- The hub of a cable drum on a robot's roll axis. It grips the inner ends of four 6 mm leads and turns with them, ±165°.
- Datum: x along the axis, forward from the elbow pivot's plane.
- It sits on an aluminium tube, 35 mm outside, that starts at x = −6 and turns with the forearm. It must clamp there without harming the tube.
- Around it: four fixed dishes with 56 mm holes, from x = 4 to 36. They are slid on from behind after the leads are in place.
- Ahead: a sleeve of 50 mm bore that starts at x = 63. The leads enter it side by side under the tube, 18° apart.
- The leads may not slip or be nicked.
- Volume: 400 a year.

The leads come in from outside a drum and must leave along its axis, so the piece needs an opening in its side, a channel inside and a clamp. A mould for that would need several slides. At 400 a year I sinter it in PA12, with its axis upright so that the bores come out round.

The barrel is 54 mm outside, 1 mm clear of the dishes, and 48 mm inside. That leaves 6.5 mm round the tube for a 6 mm lead. A window, 103° clear and open to the rear, lets the leads lie in place while the dishes slide over.

In front is a 60 mm collar with a 2 mm slit between two ears. One M4 screw closes it. The pocket under the tube is 5.85 mm deep, so the same screw clamps the reel and pinches all four leads. A 49.4 mm nose enters the sleeve and keeps the leads off the sleeve's edge; its wall there is only 1.35 mm.

Square edges could nick the leads at the sides of the window, where they work as the drum winds, and at both ends of the pocket, where they are pinched. So each side of the window ends in a round bead, 3.1 mm thick on the 3 mm wall, and the leads bear on a radius of 1.55 mm. The pocket's ends are rounded by 0.5 mm. A step in the rear of the collar's bore, 1 mm deep and 3 mm long, lets that rounding run all the way round, where it spares the tube too; the reel still grips 18 mm of tube.

CAD program (CadQuery, mm):

```python
"""Lead reel. Here z is the brief's x, from the same zero, and -y is the side under the tube. Its slit collar draws the leads against the guide tube, and itself onto that. Its window is open to the rear: the leads lie in it while the dishes go on."""

import math
import cadquery as cq

LEAD_IN = 0.5
CLEAR = {3: 3.4, 4: 4.5, 5: 5.5, 6: 6.6, 8: 9, 10: 11, 12: 13.5, 16: 18}


def polar(r, angle, centre=(0, 0)):
    a = math.radians(angle)
    return centre[0] + r * math.cos(a), centre[1] + r * math.sin(a)


def bolt_circle(d, angles):
    return [polar(d / 2, a) for a in angles]


CABLE_BORE = 50
GUIDE_D = 35

LEAD_D = 6
LEAD_LANES = (243, 261, 279, 297)
LEAD_SQUEEZE = 0.5
LEAD_PCD = GUIDE_D + LEAD_D + 0.2
REEL_D, REEL_BORE, REEL_X, REEL_COLLAR, REEL_WINDOW = 54, 48, (-3, 72), (60, 50, 62), (55, 165)  # the leads dive through the window; the nose lies in the J4 sleeve
REEL_EAR = 9
REEL_BEAD, POCKET_EDGE = 3.1, 0.5  # no square edge meets a lead: beads, a little over the wall, end the window's sides, and the pocket's ends are rounded


def lead_bundle(d, z, height):
    """The guide tube and the leads under it, wrapped in a closed line and raised from z."""
    r = d / 2
    lean = math.degrees(math.acos((GUIDE_D / 2 - r) / (LEAD_PCD / 2)))
    between = [(a + b) / 2 for a, b in zip(LEAD_LANES, LEAD_LANES[1:])]
    normals = [LEAD_LANES[0] - lean, *between, LEAD_LANES[-1] + lean]
    outline = cq.Workplane("XY", origin=(0, 0, z)).moveTo(*polar(GUIDE_D / 2, normals[0]))
    for centre, first, last in zip(bolt_circle(LEAD_PCD, LEAD_LANES), normals, normals[1:]):
        outline = outline.lineTo(*polar(r, first, centre)).threePointArc(
            polar(r, (first + last) / 2, centre), polar(r, last, centre)
        )
    return (
        outline.lineTo(*polar(GUIDE_D / 2, normals[-1]))
        .threePointArc((0, GUIDE_D / 2), polar(GUIDE_D / 2, normals[0]))
        .close()
        .extrude(height)
    )


(rear, nose), (collar, start, end) = REEL_X, REEL_COLLAR
body_r, bore_r, collar_r = REEL_D / 2, REEL_BORE / 2, collar / 2
nose_r, mouth_r, step_r = (CABLE_BORE - 0.6) / 2, (GUIDE_D + 0.6) / 2, GUIDE_D / 2 + 1

# the collar and the nose; every edge that stands out is broken
reel = (
    cq.Workplane("XZ")
    .polyline([
        (0, start),
        (collar_r - LEAD_IN, start), (collar_r, start + LEAD_IN),
        (collar_r, end - LEAD_IN), (collar_r - LEAD_IN, end),
        (nose_r, end),
        (nose_r, nose - LEAD_IN), (nose_r - LEAD_IN, nose),
        (0, nose),
    ])
    .close()
    .revolve(360, (0, 0, 0), (0, 1, 0))
)

# the step on the upper side lets the rounding of the pocket's rear end run all the way round
relief = (
    cq.Workplane("XY", origin=(0, 0, start))
    .moveTo(-bore_r, 0)
    .threePointArc((0, -bore_r), (bore_r, 0))
    .lineTo(step_r, 0)
    .threePointArc((0, step_r), (-step_r, 0))
    .close()
    .extrude(3)
)
reel = reel.cut(relief).cut(lead_bundle(LEAD_D - LEAD_SQUEEZE, start, nose - start))

floor = bolt_circle(LEAD_PCD + LEAD_D - LEAD_SQUEEZE, LEAD_LANES[1:2])[0]  # a spot on the pocket's outline; the fillet follows it round
reel = reel.edges(
    cq.selectors.NearestToPointSelector((*floor, start + 3))
    + cq.selectors.NearestToPointSelector((*floor, nose))
).fillet(POCKET_EDGE)

# the body runs round from one side of the window to the other
body = (
    cq.Workplane("XZ")
    .polyline([
        (body_r - LEAD_IN, rear), (body_r, rear + LEAD_IN),
        (body_r, start), (bore_r, start), (bore_r, 0),
        (mouth_r + LEAD_IN, 0), (mouth_r, -LEAD_IN),
        (mouth_r, rear + LEAD_IN), (mouth_r + LEAD_IN, rear),
    ])
    .close()
    .revolve(360 - (REEL_WINDOW[1] - REEL_WINDOW[0]), (0, 0, 0), (0, 1, 0))
    .rotate((0, 0, 0), (0, 0, 1), REEL_WINDOW[1])
)
beads = (
    cq.Workplane("XY", origin=(0, 0, rear))
    .pushPoints(bolt_circle((REEL_D + REEL_BORE) / 2, REEL_WINDOW))
    .circle(REEL_BEAD / 2)
    .extrude(start - rear)
)
reel = reel.union(body).union(beads)

slit = cq.Workplane("XY", origin=(0, 0, start)).box(2, collar, nose - start, centered=(True, False, False))
reel = reel.cut(slit)
for side in (1, -1):
    flat = cq.Workplane("XY", origin=(side * (REEL_EAR + collar) / 2, 19, start)).box(
        collar - REEL_EAR, collar - 19, end - start, centered=(True, False, False)
    )
    reel = reel.cut(flat)

bolt_hole = (
    cq.Workplane("YZ", origin=(0, 23.5, (start + end) / 2))
    .circle(CLEAR[4] / 2)
    .extrude(REEL_EAR, both=True)
)
reel = reel.cut(bolt_hole)

result = reel
```
